When a robot joint loses power, a sprung pin drops beside its motor shaft and must catch something that turns with it. That catch is the part wanted: two a robot, 40 a year.

It sits on a 27.96 mm shaft. A wave spring (28.5 to 35.5 mm across) presses it with 1,100 N against a shim (28.1 to 40 mm). Friction on both faces is the only drive: it must hold three times the joint's rated 178 N m, seen through 101:1 gearing, and slip beyond that to spare the gear.

The pin is 4 mm thick, 48 mm from the axis and parallel to it. Pulled in, it clears the catch by 0.8 mm; it drops 3 mm. The motor's windings lie 1.7 mm beneath the catch. The housing round it has a 105 mm bore. The shaft may be turning at 2,020 rpm.

Friction first: two faces at a radius of 16 mm and a coefficient of 0.15 hold 2 × 0.15 × 1,100 × 0.016 = 5.3 N m. That is 533 N m at the joint, three times its rated torque. The coefficient is to be tested.

The pin has 2.2 mm of its stroke left once it reaches the catch, so the part must be thin. At 1.52 mm the pin passes through and stands 0.7 mm beyond, still clear of the windings. Spring steel strip keeps its edges under the pin's blows and is laser-cut, then tumbled to take off the burr.

Six teeth reach to 50.5 mm, 2 mm inside the housing. Round gullets between them leave each tooth 10 mm wide at its narrowest, and their flanks there run almost radially, so the pin meets them square on.

The wide gaps give the falling pin room at speed. In return the shaft can turn some 43 degrees before it is caught if the pin drops straight into a gap, and up to 60 if it first lands on a tooth. That is up to 0.6 degrees at the joint. The 28.2 mm bore slides freely on the shaft.

The model, in CadQuery:

```python
"""Large brake star."""

import cadquery as cq

THIN = 1.52
STAR_TEETH = 6

motor_d = 105  # stator outside
shaft_seat = 28  # brake seat
pin_r = motor_d / 2 - 4.5
tip = pin_r + 2.5

gaps = (
    cq.Workplane("XY")
    .polarArray(1.04 * tip, 0, 360, STAR_TEETH)
    .circle(0.42 * tip)
    .extrude(THIN)
)

result = (
    cq.Workplane("XY")
    .circle(tip)
    .circle(shaft_seat / 2 + 0.1)
    .extrude(THIN)
    .cut(gaps)
)
```
